Please design the seat for a drone's battery pack: 78 mm long, 39 wide, 40 high, 236 g. Under full thrust the pack presses backwards with 15 N, and it may swell by 1 mm a side over its life.

Take the middle of the pack's rear lower edge as datum:
- The pack stands on a 1 mm grip pad that is stuck to your floor.
- The body offers two flat blocks 4 mm below the pack, with M3 threads 14 and 64 mm forward of the datum, on the middle line. Screws go in from above, under the pad.
- A strap, 20 mm wide, is centred 31 mm forward. It runs under your part and round the pack.
- The round body leaves 52 mm of width at your underside.

It works in a closed bay that gets hot in the sun. We build 100 a year.

Heat in the closed bay suggests ASA. The part is a shallow box, so it prints flat on its underside in filament, without supports.

The floor is 3 mm thick and fills the space between blocks and pad. A fence 7 mm high encloses 41 x 80 mm, which gives the pack its 1 mm a side. At the rear a stop 4 mm thick and 12 mm high takes the thrust load: 15 N at 6 mm on a 41 mm wide root is under 1 MPa.

Both screws are countersunk 0.3 mm below the floor, so the pad lies flat over them. Notches 21 mm long on both sides let the strap pass close to the pack and hold it in place along the tray. Four slots, 9 mm wide, take out floor that carries little. Overall width is 45.8 mm.

The part in FreeCAD (millimetres):

```python
"""Battery tray.

Z runs forward, Y up and X across; stations count along Z. The brief's datum lies at (0, -20, 94).
"""

import FreeCAD as App
import Part
from FreeCAD import Vector

M3_CLEAR = 3.4
M3_SINK_D, SINK_BELOW = 6.72, 0.3  # ISO 10642 heads
BATTERY_W, BATTERY_H, BATTERY_L, BATTERY_Z = 39, 40, 78, 94
BATTERY_PAD_T, BATTERY_PLAY = 1, 1  # the play, a side, lets the pack swell
TRAY_TOP, TRAY_T = -BATTERY_H / 2 - BATTERY_PAD_T, 3
TRAY_SIDE, TRAY_SIDE_H, TRAY_STOP_H, TRAY_STOP_T = 2.4, 7, 12, 4
TRAY_WINDOWS, TRAY_WINDOW_X, TRAY_WINDOW_W = [(107, 18), (152, 34)], 11, 9  # station and length; across; width
TRAY_SCREWS = (108, 158)
STRAP_Z = 125
STRAP_W = 20
SIDES = (1, -1)
UP = Vector(0, 1, 0)


def countersink(seat):
    """Seat and hole for an ISO 10642 M3 screw whose head lies at the seat point, facing up."""
    sink, hole = M3_SINK_D / 2, M3_CLEAR / 2
    neck = seat - UP * (sink - hole)
    head = Part.makeCylinder(sink, 2, seat, UP)
    cone = Part.makeCone(hole, sink, sink - hole, neck, UP)
    shank = Part.makeCylinder(hole, 5 - (sink - hole), seat - UP * 5, UP)
    return head.multiFuse([cone, shank])


def window(x, z, length):
    """A round-ended slot through the floor, its length along Z."""
    r, y = TRAY_WINDOW_W / 2, TRAY_TOP - TRAY_T
    z0, z1 = z - length / 2 + r, z + length / 2 - r
    a, b = Vector(x - r, y, z0), Vector(x - r, y, z1)
    c, d = Vector(x + r, y, z1), Vector(x + r, y, z0)
    outline = Part.Wire([
        Part.LineSegment(a, b).toShape(),
        Part.Arc(b, Vector(x, y, z1 + r), c).toShape(),
        Part.LineSegment(c, d).toShape(),
        Part.Arc(d, Vector(x, y, z0 - r), a).toShape(),
    ])
    return Part.Face(outline).extrude(UP * TRAY_T)


inner, room, rear = BATTERY_W + 2 * BATTERY_PLAY, BATTERY_L + 2 * BATTERY_PLAY, BATTERY_Z - TRAY_STOP_T
outer = inner + 2 * TRAY_SIDE

# the floor, and the fence round the pack
tray = Part.makeBox(outer, TRAY_T + TRAY_SIDE_H, room + 2 * TRAY_STOP_T, Vector(-outer / 2, TRAY_TOP - TRAY_T, rear))
# the rear stop takes the pack's weight under thrust
tray = tray.fuse(Part.makeBox(inner, TRAY_STOP_H, TRAY_STOP_T, Vector(-inner / 2, TRAY_TOP, rear))).removeSplitter()
tray = tray.cut(Part.makeBox(inner, TRAY_SIDE_H, room, Vector(-inner / 2, TRAY_TOP, BATTERY_Z)))

for side in SIDES:
    corner = Vector(side * (BATTERY_W / 2 + 3) - 3, TRAY_TOP - TRAY_SIDE_H, STRAP_Z - (STRAP_W + 1) / 2)
    tray = tray.cut(Part.makeBox(6, 2 * TRAY_SIDE_H, STRAP_W + 1, corner))

for z, length in TRAY_WINDOWS:
    for side in SIDES:
        tray = tray.cut(window(side * TRAY_WINDOW_X, z, length))

for z in TRAY_SCREWS:
    tray = tray.cut(countersink(Vector(0, TRAY_TOP - SINK_BELOW, z)))

result = tray.removeSplitter()
Part.show(result)
```
